This is the main lengthwise web in the welded frame of a car parking robot; 200 are needed a year, and it bears a bending moment of up to 1.5 kN m within 155 mm of its middle. Measured from the floor under its middle, it stands on a base plate at 23 mm and ends against cross walls at ±570; above it lie a deck at 122 and a bridge plate that fills ±252 from 110 up to the deck, and a foam strip 8 wide and 6 thick must seal against both, squeezed by a quarter to a third. A castor's wheels sweep through the web around −377, over 60 mm of length and up to 64 high, and two sensor leads cross it in M12 × 1.5 glands, at −478, 78 high, and at +30, 40 high, in a place splashed by wet cars.

The web must carry bending, hold a seal on its top edge and let a castor through. I laser-cut it from 8 mm S355, which welds well and makes the edge as wide as the strip.

It is 1,140 long. The top edge lies at 118, which leaves the strip 4 mm under the deck. A notch 513 long and 12.5 deep leaves 4.5 mm below the bridge and at both its ends.

Where that moment acts, the weakest section is in the notch, through the gland hole at +30. Counting the web alone, 1.5 kN m / 6,770 mm³ gives about 220 MPa, under two thirds of the yield strength.

An arch 76 wide, its top 72 above the floor, clears the castor's wheels by 8 mm. Its top corners have a 10 mm radius. The two gland threads are cut through the full 8 mm after welding.

CAD program (OpenSCAD, mm):

```openscad
// Spine.

$fn = 96;

HEIGHT = 125;
SKIN = 3;  // deck and nose
PLATE = 8;
CLEARANCE = 15;
BASE_TOP = CLEARANCE + PLATE;
WALL_TOP = HEIGHT - SKIN;
CROSS_WALL_Y = 574;
BRIDGE_Z = 110;
BRIDGE_HALF = 252;
FOAM_GAP = 4;
TRACK_Z = WALL_TOP - FOAM_GAP;
BRIDGE_GAP = 4.5;  // round the bridge in the spines' notches, where the strip is squeezed by a quarter
FOLD_SENSOR = [478, 45];
TYRE_SENSOR = [30, 40];
FOLD_LEAD_Z = 78;
OUTER_CASTOR_Y = -377;  // between spine and pocket wall, where no gearmotor lies
SPINE_ARCH = [76, 72];
GLANDS = [[-FOLD_SENSOR[0], FOLD_LEAD_Z], TYRE_SENSOR];  // for the sensors' leads
GLAND_THREAD = 12;
eps = 0.01;

function both_sides(half) = concat(
    half,
    [for (i = [len(half) - 1 : -1 : 0]) [-half[i][0], half[i][1]]]
);

// An opening in a wall's foot.
module arch(middle, width, top, radius = 10) {
    translate([middle - width / 2, 0])
        offset(r = radius) offset(delta = -radius)
            square([width, top]);
}

// Sealing strips fill the room under the deck, and under and beside the bridge.
module spine_outline() {
    end = CROSS_WALL_Y - PLATE / 2;
    step = BRIDGE_HALF + BRIDGE_GAP;
    half = [[end, BASE_TOP], [end, TRACK_Z], [step, TRACK_Z], [step, BRIDGE_Z - BRIDGE_GAP]];
    difference() {
        polygon(both_sides(half));
        arch(OUTER_CASTOR_Y, SPINE_ARCH[0], SPINE_ARCH[1]);
    }
}

difference() {
    linear_extrude(PLATE) spine_outline();
    for (at = GLANDS)
        translate([at[0], at[1], -eps])
            cylinder(d = GLAND_THREAD, h = PLATE + 2 * eps);
}
```
